This part forms the top and sides of an outdoor frame for a disconnector's three posts and cross shaft, before a breaker's box, 600 a year. From the breaker's middle and the shaft axis, 100 mm before the box: feet at ±452 mm hold it to the box; posts stand at 0 and ±380 mm, 207 mm forward and 77 mm down, leaning 30° forward, each on an M10 bolt and a 4 mm dowel 12 mm up the slope from it; 110 mm arms at the same places swing 90° forward to 5° above level and push up links 58 mm across; bearings with 35 mm barrels and two M6 bolts seat at ±477 mm; a 16 mm stop stud at the right swings 45° to each side, 62 mm below the axis; and an 8 mm pin, welded into the left side 17 mm forward of the axis and 25 mm below it, catches the shaft's far end as it whips on. A rib and floor welded below close the beam under the posts; each line pulls a post with 500 N, 0.24 m above the beam's middle, and the stud stops 150 N·m.

One blank of 3 mm S235, laser-cut and folded, gives the sloping top, a front lip and both cheeks, so posts and shaft bearings sit on the same piece. It is galvanised and powder-coated with the finished frame, against rain.

Under the posts runs a flat strip 73 mm wide with a 44 mm lip: two walls of the hollow beam that rib and floor complete. Behind it the sheet is open for 840 mm between two 60 mm rails, because the arms' pins rise 26 mm above the sheet. The outer links reach ±409 mm, which leaves 11 mm to the rails.

The bearing holes are 36 mm for the 35 mm barrels and 6.6 mm for the M6 bolts, so each bearing can shift 0.3 mm until the shaft has lined it up.

An arc slot in the right cheek ends the shaft's turn at 90°. The stud presses with 150 N·m / 0.062 m = 2.4 kN, or 50 N/mm² on 16 x 3 mm.

CAD program (CadQuery, mm):

```python
"""Frame deck. One sheet: beam and side rails, with the lip and both cheeks folded down. y runs up the slope, and z = 0 is the top.

x = 0 is the breaker's middle, and the shaft axis lies at y = -82.4, z = -36.6.
The sizes below count from the breaker's origin, in the middle of the box's depth and 330 under its top; SHAFT is (y, z) from there, level and upright."""

import cadquery as cq
from math import acos, atan2, cos, degrees, radians, sin, tan


def polar(centre, radius, angle):
    return (centre[0] + radius * cos(radians(angle)), centre[1] + radius * sin(radians(angle)))


def heading(a, b):
    return degrees(atan2(b[1] - a[1], b[0] - a[0]))


def toward(a, b, length):
    return polar(a, length, heading(a, b))


def beside(origin, angle, along, across):
    return polar(polar(origin, along, angle), across, angle + 90)


ZERO = (0, 0)
SIDES = (-1, 1)
CLEAR = {3: 3.4, 4: 4.5, 5: 5.5, 6: 6.6, 8: 9, 10: 11}  # clearance holes
PITCH = 380
POLES = (-PITCH, 0, PITCH)
BOX_L = 960
BOX_W = 250
TOP = 330
END, FACE = BOX_L / 2, BOX_W / 2
STUD_D = 8
STOP_STUD_D = 16
LEAN = 30  # slope of the frame; "along" runs up this slope and "above" square to it, both from the breaker's origin
DECK_ABOVE, DECK_FRONT, BEAM_BACK, DECK_T, RAIL_W, LIP_Z, CHEEK_Z = 344, -322, -249, 3, 60, 93, 150
RAIL_ROOT_R = 30
DECK_FOLD = beside(ZERO, LEAN, DECK_FRONT, DECK_ABOVE)
POST_ALONG = -300
DOWEL = (0, 12)
DOWEL_D = 4
SHAFT = (-225, 225)
SHAFT_TURN = 90
ARM_WAY = 225  # of the pins through the shaft's ends, with the disconnector closed; the stop arm stands 90 degrees on
BUSH_D = 35
BUSH_BOLTS = 56
STOP_ARM_R = 62
STOP_ARM_WAY = ARM_WAY + 90
STOP_SLOT_PLAY = 0.5
STOP_R = 30
STOP_WAY = 235
STOP_PIN = polar(SHAFT, STOP_R, STOP_WAY)


def outline(plane, points):
    """A closed wire through corners (u, v) or (u, v, radius); the first corner is sharp."""
    wire = cq.Workplane(plane).moveTo(*points[0])
    for before, corner, after in zip(points, points[1:], [*points[2:], points[0]]):
        if len(corner) == 2:
            wire = wire.lineTo(*corner)
            continue
        here = cq.Vector(corner[:2])
        a, b = ((cq.Vector(p[:2]) - here).normalized() for p in (before, after))
        half, radius = acos(a.dot(b)) / 2, corner[2]
        start = here + a * (radius / tan(half))
        middle = here + (a + b).normalized() * (radius / sin(half) - radius)
        end = here + b * (radius / tan(half))
        wire = wire.lineTo(start.x, start.y).threePointArc((middle.x, middle.y), (end.x, end.y))
    return wire.close()


def folded(plane, path, thickness):
    """The section of a sheet bent along a centre line; the inside radius is one thickness."""
    ways = [heading(a, b) for a, b in zip(path, path[1:])]
    skins = {side: [] for side in SIDES}
    for point, before, after in zip(path, [ways[0], *ways], [*ways, ways[-1]]):
        bend = (after - before + 180) % 360 - 180
        for side, skin in skins.items():
            corner = polar(point, side * thickness / 2 / cos(radians(bend / 2)), before + bend / 2 + 90)
            skin.append((*corner, thickness if bend * side > 0 else 2 * thickness) if abs(bend) > 1e-6 else corner)
    return outline(plane, skins[-1] + skins[1][::-1])


def less(point, origin):
    return (point[0] - origin[0], point[1] - origin[1])


def local(y, z):
    return less(beside(ZERO, -LEAN, y, z), (0, DECK_ABOVE))


front, side, mid, relief = DECK_FOLD[0], END - DECK_T / 2, -DECK_T / 2, 2 * DECK_T + 1
lip = [local(front + DECK_T / 2, LIP_Z), (DECK_FRONT - mid * tan(radians(45 - LEAN / 2)), mid), (DECK_FRONT + 20, mid)]
cheek = [(front, LIP_Z), (front + 90, LIP_Z), (-FACE - 1, CHEEK_Z), (-FACE - 1, TOP - 16), (-FACE - 20, TOP + 17), (front, TOP)]

deck = folded("XZ", [(-side, -200), (-side, mid), (side, mid), (side, -200)], DECK_T).extrude(400, both=True)
deck = deck.intersect(outline("YZ", [local(*p) for p in cheek]).extrude(END, both=True))
deck = deck.cut(cq.Workplane("XY", origin=(0, DECK_FRONT, 0)).box(BOX_L, 10, 2 * relief))  # bend reliefs at the front corners
deck = deck.union(folded("YZ", lip, DECK_T).extrude(END - relief, both=True))
deck = deck.union(folded("YZ", [lip[0], toward(lip[1], lip[0], 4)], DECK_T).extrude(END - DECK_T - 0.3, both=True))

rail = END - RAIL_W
deck = deck.cut(
    outline("XY", [(-rail, 100), (-rail, BEAM_BACK, RAIL_ROOT_R), (rail, BEAM_BACK, RAIL_ROOT_R), (rail, 100)]).extrude(-DECK_T)
)
deck = deck.cut(
    cq.Workplane("XY").pushPoints([(x, POST_ALONG) for x in POLES]).circle(CLEAR[10] / 2).extrude(-DECK_T)
)
deck = deck.cut(
    cq.Workplane("XY").pushPoints([(x, POST_ALONG + DOWEL[1]) for x in POLES]).circle(CLEAR[DOWEL_D] / 2).extrude(-DECK_T)
)

shaft = local(*SHAFT)
deck = deck.cut(
    cq.Workplane("YZ", origin=(-END, 0, 0)).pushPoints([shaft]).circle((BUSH_D + 1) / 2).extrude(BOX_L)
)
deck = deck.cut(
    cq.Workplane("YZ", origin=(-END, 0, 0))
    .pushPoints([polar(shaft, s * BUSH_BOLTS / 2, 0) for s in SIDES])
    .circle(CLEAR[6] / 2)
    .extrude(BOX_L)
)
deck = deck.cut(
    cq.Workplane("YZ", origin=(-END, 0, 0)).pushPoints([local(*STOP_PIN)]).circle((STUD_D + 0.1) / 2).extrude(DECK_T)
)

swing = SHAFT_TURN / 2 - degrees(STOP_SLOT_PLAY / STOP_ARM_R)
first, middle, last = [STOP_ARM_WAY - LEAN - SHAFT_TURN / 2 + k * swing for k in (-1, 0, 1)]
slot_r = STOP_STUD_D / 2 + STOP_SLOT_PLAY
inner, outer = STOP_ARM_R - slot_r, STOP_ARM_R + slot_r
deck = deck.cut(
    cq.Workplane("YZ", origin=(END, 0, 0))
    .moveTo(*polar(shaft, outer, first))
    .threePointArc(polar(shaft, outer, middle), polar(shaft, outer, last))
    .threePointArc(beside(shaft, last, STOP_ARM_R, slot_r), polar(shaft, inner, last))
    .threePointArc(polar(shaft, inner, middle), polar(shaft, inner, first))
    .threePointArc(beside(shaft, first, STOP_ARM_R, -slot_r), polar(shaft, outer, first))
    .close()
    .extrude(-DECK_T)
)

result = deck
```
